In a 230 V servomotor, the wires in each stator slot must be kept from the open mouth and from bare iron beside it, at about 130 °C with a cut-off at 145. Measured from the motor's axis, the slot's shoulder lies at radius 22, where it is 3.8 wide with a 2 mm mouth in the middle, and its walls open by 10 degrees each; a 0.25 film lines the walls from radius 22.3 outward, and stands 2.5 out of each end of the 85 long core. There are 18 slots to a motor, so 27,000 pieces a year, drawn in endwise together with the coils.

A flat strip would cover the mouth but leave the gap where the film begins, so I use a channel. Its back, about 3.3 wide over its rounded corners, reaches past the 2 mm mouth by some 0.65 a side. Its legs follow the 10 degree walls inside the film to radius 24.8, a lap of 2.5.

PPSU keeps its stiffness well above 145 °C. A wall of 0.5 is stiff enough to be pushed in endwise and takes little room from the copper. The outer corners are rounded by 0.8, which clears the corners of the slot, and the inner ones by 0.3.

The section never changes, so the pieces are simply cut from formed strip. At 90 long they end level with the film.

The part in CadQuery (millimetres):

```python
"""Slot wedge. Shuts the slot's mouth; its legs lie inside the liner and lap it. The origin is on the motor's axis."""

from math import cos, radians, sin, tan
import cadquery as cq

LAMINATION_T = 0.5
LAMINATIONS = 170
STACK_L = LAMINATION_T * LAMINATIONS
SLOTS = 18
TOOTH_W = 3.9
SLOT_R = 2.85
SLOT_SHOULDER = 22
PUNCH_R = 0.3
SLOT_PITCH = 360 / SLOTS
SLOT_CENTRE = (SLOT_R + TOOTH_W / 2) / sin(radians(SLOT_PITCH / 2))
LINER_T, LINER_CUFF, WEDGE_T, WEDGE_R, WEDGE_LAP = 0.25, 2.5, 0.5, 0.3, 2.5
LINER_L, LINER_START = STACK_L + 2 * LINER_CUFF, SLOT_SHOULDER + PUNCH_R
WEDGE_END = LINER_START + WEDGE_LAP


def slot_corners(inset, start):
    """A slot along +X, inset from its walls and cut off at a radius: flank, round bottom, flank."""
    half, radius = radians(SLOT_PITCH / 2), SLOT_R - inset
    x, y = SLOT_CENTRE - radius * sin(half), radius * cos(half)
    mouth = y - (x - start) * tan(half)
    return [(start, -mouth), (x, -y), (SLOT_CENTRE + radius, 0), (x, y), (start, mouth)]


def wedge_block(inset):
    """Within the wedge's back and legs, inset from their outside."""
    fold, tip = (slot_corners(LINER_T + inset, r) for r in (SLOT_SHOULDER + inset, WEDGE_END))
    return (
        cq.Workplane("XY")
        .workplane(offset=-LINER_L / 2)
        .polyline([tip[-1], fold[-1], fold[0], tip[0]])
        .close()
        .extrude(LINER_L)
        .edges("|Z")
        .edges("<X")
        .fillet(WEDGE_R + WEDGE_T - inset)
    )


result = wedge_block(0).cut(wedge_block(WEDGE_T))
```
